This live end of a vacuum capacitor joins an RF strap to the bellows of the moving electrode, and helps to close the vacuum. Depths are from its top face.

- Strap clamp: 10 mm wide, on a 67 mm round at the top.
- Motor standoff: on the top face. Six M4 screws on a 60 mm circle reach 7.3 mm down; its register is 49.75 mm across and 2 mm deep.
- Guide: 49 mm flange seated 12 mm down, 36 mm body passing through. It shifts 0.25 mm each way. Four M3 screws on a 42 mm circle reach 5.5 mm below the seat, each pulled with 425 N at motor stall.
- Bellows: 48 mm cuff bore, 3 mm high, starting 15 mm down; folds 66 mm across.
- Copper cup: outer face 32.2 mm down. Its 71 mm hole continues through a backing ring to 37.5 mm.
- 70 A rms at 13.56 MHz; vacuum brazing; 1 bar.
- 300 a year.

Current, vacuum and brazing all point to oxygen-free copper. At 300 a year it is turned from solid, and silver-plated after brazing.

The top ring is 67 mm across and 12 mm high, enough for the 10 mm strap. Below it the body widens to a neck of 75 mm outside and 69 mm inside, which clears the bellows' folds by 1.5 mm. A thin skirt of 70.94 mm continues through the cup and backing ring, with 0.06 mm on the diameter for braze.

A 3 mm roof carries the guide. Its 36.5 mm opening lets the guide shift. Under the roof, a 3 mm spigot seats the bellows' cuff and doubles the depth for the M3 threads to 6 mm. A stall alone gives 425 / (π × 3 × 5.5) = 8 MPa in soft copper, so the screws are tightened gently.

No screw hole can leak. The M3 holes open into the air side of the bellows, and the M4 holes are blind, with 5 mm of copper beneath.

The model, in build123d:

```python
"""Upper terminal. Z points up from 32 mm below the top face, so a depth in the brief is 32 - z."""

from build123d import *

BRAZE = 0.06
EDGE = 0.5
M3 = 3
M4 = 4
M4_CORE = 3.3
CUP_T = 1.5
FACED = 0.2
RING_D, RING_H, RING_PCD, RING_HOLES = 67, 12, 60, 6
RING_BORE, RING_DRILL, RING_TAP, WELL = 50, 10, 8.5, 12
NECK_D, NECK_H, NECK_R = 75, 20, 1
NECK_BORE, NECK_SEAT, NECK_ROOF = 69, 71, 3
BACKING_T = 4
BELLOWS_BORE = 48
CUFF_H = 3  # each end is a plain cuff, brazed over a spigot of this height
SHIFT = 0.25
CAP_D = 36
FOOT_PCD = 42
ROOF_BORE = CAP_D + 2 * SHIFT
ON_BASE = (Align.CENTER, Align.CENTER, Align.MIN)
CUT = Mode.SUBTRACT


def disc(d, z0, z1, mode=Mode.ADD):
    """A round step or bore on the axis of the piece being built."""
    with Locations((0, 0, z0)):
        Cylinder(d / 2, z1 - z0, align=ON_BASE, mode=mode)


def rims(piece, *places):
    """The circular edges at these (diameter, height)."""
    return [e for e in piece.edges().filter_by(GeomType.CIRCLE)
            if any(abs(2 * e.radius - d) < 0.01 and abs(e.arc_center.Z - z) < 0.01 for d, z in places)]


def circle_of(pcd, count, start=0):
    return PolarLocations(pcd / 2, count, start)


foot, top, roof = -CUP_T - BACKING_T, NECK_H + RING_H, NECK_H - NECK_ROOF
with BuildPart() as p:
    disc(NECK_SEAT - BRAZE, foot, -FACED)
    disc(NECK_D + 2 * (NECK_R + FACED), -FACED, FACED)  # the coved foot that blends into the cup
    disc(NECK_D, 0, NECK_H)
    disc(RING_D, NECK_H, top)
    disc(NECK_BORE, foot, roof, CUT)
    disc(BELLOWS_BORE - BRAZE, roof - CUFF_H, roof)
    disc(RING_BORE, top - WELL, top, CUT)
    disc(ROOF_BORE, 0, top, CUT)
    fillet(rims(p, (NECK_D, FACED), (NECK_D, NECK_H)), NECK_R)
    chamfer(rims(p, (RING_D, top), (RING_BORE, top), (BELLOWS_BORE - BRAZE, roof - CUFF_H)), EDGE)
    with circle_of(RING_PCD, RING_HOLES):
        disc(M4_CORE, top - RING_DRILL, top, CUT)
        disc(M4, top - RING_TAP, top, CUT)
    with circle_of(FOOT_PCD, 4, 45):  # these open into the air side of the bellows
        disc(M3, 0, top, CUT)

result = p.part
```
